A gripper's 40 mm square beam hangs below a steel base plate. Two of these pieces, one on each side of the beam, carry it beside the tool's turning axis.

Measured from that axis along the beam (positive toward the handles), and down from the base's underside:
- the beam's top is at 35 mm and its underside at 75 mm;
- two M8 cross-bolts run through the beam, at −22 mm, 47.5 mm down, and at 0 mm, 56 mm down;
- the base is flat from −72 to 160 mm, and free but for two 14 mm holes on each side, at −15.6 and 15.6 mm, 33.5 mm out from the beam's middle. M8 screws with 13 mm heads go up through them after welding;
- each piece's inner face stands 21 mm from the beam's middle, which leaves 1 mm for shims.

Each piece carries 300 N downward, and shares a 250 N push along the beam. Nothing may stand below the beam. Indoors. 40 a year.

With 300 N each, strength is no issue. The shape comes from the bolts and the weld.

It is a flat plate of 6 mm S235. At the top it is 134 mm long, for a long weld to the base that resists the push along the beam. On the outer face the weld leaves out 25 mm on either side of the axis, so that the screws can pass; 47 and 37 mm remain there, and the inner face can be welded throughout. The plate itself covers 0.5 mm of the screws' holes, which leaves 13.5 mm for a 13 mm head, so the two pieces are tacked against a 42 mm spacer that is centred between the holes on either side, and a screw is tried through all four holes before welding. Toward the bolts it tapers to 26 mm, and it ends 67 mm down, 8 mm above the beam's underside. Both lower corners are rounded, as hands come near them.

Two 9 mm holes take the M8 bolts. They lie at different heights as well as apart, and the plate's edge stays more than 4 mm from either hole.

The plate is flat and its holes go straight through, so one piece serves left and right. Its outline is symmetrical but its holes are not, so it is welded with the lower hole toward the handles. It is laser-cut with its holes, welded to the base and painted with the tool frame.

The part in CadQuery (millimetres):

```python
"""Neck hanger. x runs along the beam from the turning axis, toward the handles; z points up, and the base's underside is at z = -90."""

import cadquery as cq

CLEAR = {4: 4.5, 5: 5.5, 6: 6.6, 8: 9, 10: 11, 12: 13.5, 16: 17.5}  # ISO 273 medium
TOOL_BASE_Z = -82
TOOL_BASE_T = 8
BEAM = 40
BEAM_Z = -145
HANGER_T = 6
BEAM_BOLTS = [(-22, -137.5), (0, -146), (195, -143), (265, -143)]

BEAM_LOW, BASE_LOW = BEAM_Z - BEAM / 2, TOOL_BASE_Z - TOOL_BASE_T

hanger = (
    cq.Workplane("XZ")
    .polyline([(-72, BASE_LOW), (-18, BEAM_LOW + 8), (8, BEAM_LOW + 8), (62, BASE_LOW)])
    .close()
    .extrude(HANGER_T / 2, both=True)
    .edges("|Y")
    .edges("<Z")
    .fillet(8)
    .pushPoints(BEAM_BOLTS[:2])
    .circle(CLEAR[8] / 2)
    .cutThruAll()
)

result = hanger
```
